Two of these stand on a breaker's mechanism wall and guide a slide that trips the breaker when it is unlocked for moving; that makes 4,000 a year. The wall is 4 mm steel with a 6.1 mm hole for each. The slide, 3 mm thick with slots 7.1 mm wide, travels 4.5 mm up and down, its near face 17.5 mm off the wall, and is kept on by an M5 shoulder screw with a 9 mm thread and a shoulder 7 mm across and 3.4 mm long. Loads are those of a finger on a knob, and the inner side of the wall must stay flush.

The loads are small; what counts is the distance from the wall. A turned pillar sets it by its length and stands square on its shoulder.

The body is 17.3 mm long, 0.2 mm short of the slide. With the screw's 3.4 mm shoulder this leaves the 3 mm slide 0.4 mm of play in all, so it can't be clamped.

A diameter of 12 mm, less its chamfer, covers the 7.1 mm slot by about 1.8 mm on each side, so the slide has a land to run on and can't drop over the pillar.

The 6 mm spigot locates the pillar in the wall. It is 3.8 mm long, 0.2 mm under the plate's thickness, so it stays below the inner surface. The pillar is welded on, which is why it is S355 and not a leaded turning steel. The M5 thread goes 11 mm deep for the screw's 9 mm. Zinc plating follows the welding.

The model, in build123d:

```python
"""Interlock pillar."""

import math
from build123d import *

def polar(centre, radius, angle):
    return (centre[0] + radius * math.cos(math.radians(angle)), centre[1] + radius * math.sin(math.radians(angle)))


def heading(start, end):
    return math.degrees(math.atan2(end[1] - start[1], end[0] - start[0]))


RIGHT = (1, 0, 0)
REAR = (0, 1, 0)
UP = (0, 0, 1)
ORIGIN = (0, 0)
FLOAT = 0.2  # between neighbours on a shaft
WALL_X = 43
WALL_T = 4
WALL_OUT = WALL_X + WALL_T
INTERLOCK_X = 64.5


def outline(*corners, r=0):
    """A polygon with its corners rounded by r; a corner (u, v, radius) has a radius of its own."""
    if sum(a[0] * b[1] - a[1] * b[0] for a, b in zip(corners, corners[1:] + corners[:1])) < 0:
        corners = corners[::-1]
    turns = []
    for before, corner, after in zip(corners[-1:] + corners[:-1], corners, corners[1:] + corners[:1]):
        radius = corner[2] if len(corner) > 2 else r
        arrive, leave = heading(before, corner), heading(corner, after)
        half = ((leave - arrive + 180) % 360 - 180) / 2
        back = radius * abs(math.tan(math.radians(half)))
        crown = polar(corner, radius / math.cos(math.radians(half)) - radius, arrive + half + math.copysign(90, half))
        turns.append([polar(corner, -back, arrive), crown, polar(corner, back, leave)] if back > 0.05 else [corner[:2]])
    edges = [Edge.make_line(first[-1], second[0]) for first, second in zip(turns, turns[1:] + turns[:1]) if math.dist(first[-1], second[0]) > 1e-6]
    with BuildSketch() as sketch:
        make_face(edges + [Edge.make_three_point_arc(*turn) for turn in turns if len(turn) == 3])
    return sketch.sketch


def discs(d, *centres):
    with BuildSketch() as sketch:
        with Locations(*(centres or [ORIGIN])):
            Circle(d / 2)
    return sketch.sketch


def across(axis, at):
    return {"x": Plane.YZ.offset(at), "y": Plane.XZ.offset(-at), "z": Plane.XY.offset(at)}[axis]


def pad(axis, span, sketch, draft=0, mode=Mode.ADD):
    """Extrudes a sketch along an axis from one end of the span to the other; with draft it narrows on the way."""
    way = Vector({"x": RIGHT, "y": REAR, "z": UP}[axis]) * math.copysign(1, span[1] - span[0])
    faces = [across(axis, span[0]) * face for face in sketch.faces()]
    faces = [face if face.normal_at().dot(way) > 0 else -face for face in faces]
    extrude(faces, amount=abs(span[1] - span[0]), dir=way, taper=draft, mode=mode)


def pocket(axis, span, sketch, draft=0):
    pad(axis, span, sketch, draft, Mode.SUBTRACT)


def holes(axis, span, d, *centres):
    pocket(axis, span, discs(d, *centres))


def turned(*steps, start=0, bore=0, lead=0.4):
    """Revolves (diameter, length) steps about z, from start upward, with both ends chamfered."""
    z, profile = start, []
    for d, long in steps:
        profile += [(d / 2, z), (d / 2, z + long)]
        z += long
    if lead:
        first, last = profile[0][0], profile[-1][0]
        profile = [(first - lead, start), (first, start + lead), *profile[1:-1], (last, z - lead), (last - lead, z)]
    revolve(Plane.XZ * outline((bore / 2, start), *profile, (bore / 2, z)), Axis.Z)


with BuildPart() as piece:
    long = INTERLOCK_X - FLOAT - WALL_OUT
    turned((6, WALL_T - FLOAT), (12, long), start=FLOAT - WALL_T, lead=0.6)
    holes("z", (long, long - 11), 5)

result = piece.part
```
